We need the foot of a bench stand, 3,000 a year. It carries one upright steel post, 36.9 mm in diameter, whose lower end is a 118 degree cone cut off at 16 mm diameter, with an M10 thread up its axis. The post weighs about 4 kg. Ahead of its axis hang 5 kg at 430 mm and another 1 kg at 300 mm. The righting moment must be at least 1.5 times the tipping moment in that direction.

Four rubber feet, 20 mm across and 3 mm high, go under the corners. The footprint may not exceed 320 x 300 mm, and this piece may weigh up to 20 kg. Where the post stands on it is your choice. It will be used in dry workshops, where hands and tools rub its top all day.

Weight is the function here, so the base is a solid block of cast iron: 285 x 260 x 32 mm, about 17 kg. Sand casting suits so plain a shape. The sides draw in by 0.6 mm over 26 mm for draft, and a bevel runs round the top, so no sharp edge meets the hands.

The post stands 44 mm behind the middle. With the feet's centres 12 mm in from the edges, the front pair is 174 mm ahead of the post. Righting is 17 x 0.13 + 4 x 0.17 = 2.9 kg m, and tipping 5 x 0.26 + 1 x 0.13 = 1.4 kg m, a ratio of 2.

A 37 mm drill goes 6 mm deep, and the cone left by its point centres and seats the post. An 11 mm hole from below takes an M10 screw, countersunk so that nothing stands proud under the base. The outside is powder coated, with the seat masked so that the post stands on metal.

The model, in CadQuery:

```python
"""Base."""

import cadquery as cq

BASE_L, BASE_W, BASE_H, BASE_BEVEL, BASE_CORNER, BASE_DRAFT = 285, 260, 32, 6, 4, 0.6
POST_X = -44
BAR_BORE = 37
POST_WELL = 6
POINT = 0.3


def base_plan(z, inset, corner):
    return (
        cq.Sketch()
        .rect(BASE_L - 2 * inset, BASE_W - 2 * inset)
        .vertices()
        .chamfer(corner)
        .reset()
        .moved(cq.Location((0, 0, z)))
    )


def cast_base():
    return (
        cq.Workplane("XY")
        .placeSketch(
            base_plan(0, 0, BASE_CORNER),
            base_plan(BASE_H - BASE_BEVEL, BASE_DRAFT, BASE_CORNER),
            base_plan(BASE_H, BASE_BEVEL, 1),
        )
        .loft(ruled=True)
    )


blank = cast_base()

# The post's well, with its drill point
well_floor = BASE_H - POST_WELL
well_tip = well_floor - POINT * BAR_BORE
well = (
    cq.Workplane("XZ", origin=(POST_X, 0, 0))
    .polyline([
        (0, BASE_H),
        (BAR_BORE / 2, BASE_H),
        (BAR_BORE / 2, well_floor),
        (0.01, well_tip),
        (0, well_tip),
    ])
    .close()
    .revolve(360, (0, 0), (0, 1))
)

# The post's screw hole, countersunk from below
result = (
    blank.cut(well)
    .faces("<Z")
    .workplane(origin=(POST_X, 0, 0))
    .cskHole(11, 22.4, 90)
)
```
